- Mounts a small servo motor in a robot's wrist and lets the fitter tension its toothed belt.
- Datum: the motor's mounting face and shaft axis.
- Motor: 60 mm square, pilot Ø50 × 3, four Ø4.5 holes on a 70 mm circle at 45°, flange 7 thick.
- The alloy housing has a seat level with the motor's face: a recess 40 mm along the belt by 94 across. In its middle is the opening for the motor, 64 mm wide across the belt; along the belt it leaves 32 mm from the shaft axis. The seat has four M4 threads, 9 mm deep, at ±10 mm along the belt and ±39 mm across it from the shaft axis at mid-travel.
- Tensioning: 1.5 mm each way along the belt.
- The pulley's rim starts 14 mm above the datum; plate and screw heads stay below that.
- Belt pull up to 400 N, reversing.
- Two per robot, 1600 a year.

This is a flat job: a 5 mm plate cut by laser, with only the four motor threads added afterwards. S235 is stiff enough for 400 N. Five millimetres give M4 seven turns of thread in steel, and an M4 × 12 through the 7 mm motor flange ends flush.

The outline is a cross. The 61 × 62 mm middle covers the motor, and reaches the opening's edge only at the end of the travel. Two ears, 36 mm wide and 90 mm from end to end, rest on the seat. In the 40 mm recess they have 2 mm at each side, enough for the 1.5 mm of travel.

Four slots, at ±10 by ±39 mm, allow 3 mm of movement along the belt. Friction holds the setting: four M4 at only 2 kN each give 4 × 2 × 0.12 = 0.96 kN, over twice the belt pull. Heads on the plate reach 9 mm, below the pulley's rim.

The Ø50.2 hole centres the motor. Zinc plating prevents rust.

The model, in CadQuery:

```python
"""Wrist motor plate."""

import cadquery as cq

CLEAR = {3: 3.4, 4: 4.5, 5: 5.5, 6: 6.6, 8: 9, 10: 11, 12: 13.5}

# AC servo motor
MOTOR_FRAME = 60
MOTOR_PILOT = 50
MOTOR_BOLT, MOTOR_PCD, MOTOR_BOLTS = 4, 70, 4

WRIST_PLATE_T = 5
PLATE_EARS = (36, 90)
PLATE_SLOTS = [(x, y) for x in (-10, 10) for y in (-39, 39)]

ears = (
    cq.Workplane("XY")
    .box(*PLATE_EARS, WRIST_PLATE_T, centered=(True, True, False))
    .edges("|Z")
    .fillet(6)
)

plate = (
    cq.Workplane("XY")
    .box(MOTOR_FRAME + 1, MOTOR_FRAME + 2, WRIST_PLATE_T, centered=(True, True, False))
    .edges("|Z")
    .fillet(6)
    .union(ears)
)

# motor's pilot
plate = plate.faces(">Z").workplane(origin=(0, 0, 0)).hole(MOTOR_PILOT + 0.2)

# The slots tension the belt.
plate = (
    plate.faces(">Z")
    .workplane(origin=(0, 0, 0))
    .pushPoints(PLATE_SLOTS)
    .slot2D(3 + CLEAR[4], CLEAR[4])
    .cutThruAll()
)

# motor screws
plate = (
    plate.faces(">Z")
    .workplane(origin=(0, 0, 0))
    .polarArray(MOTOR_PCD / 2, 180 / MOTOR_BOLTS, 360, MOTOR_BOLTS)
    .hole(MOTOR_BOLT)
)

result = plate
```
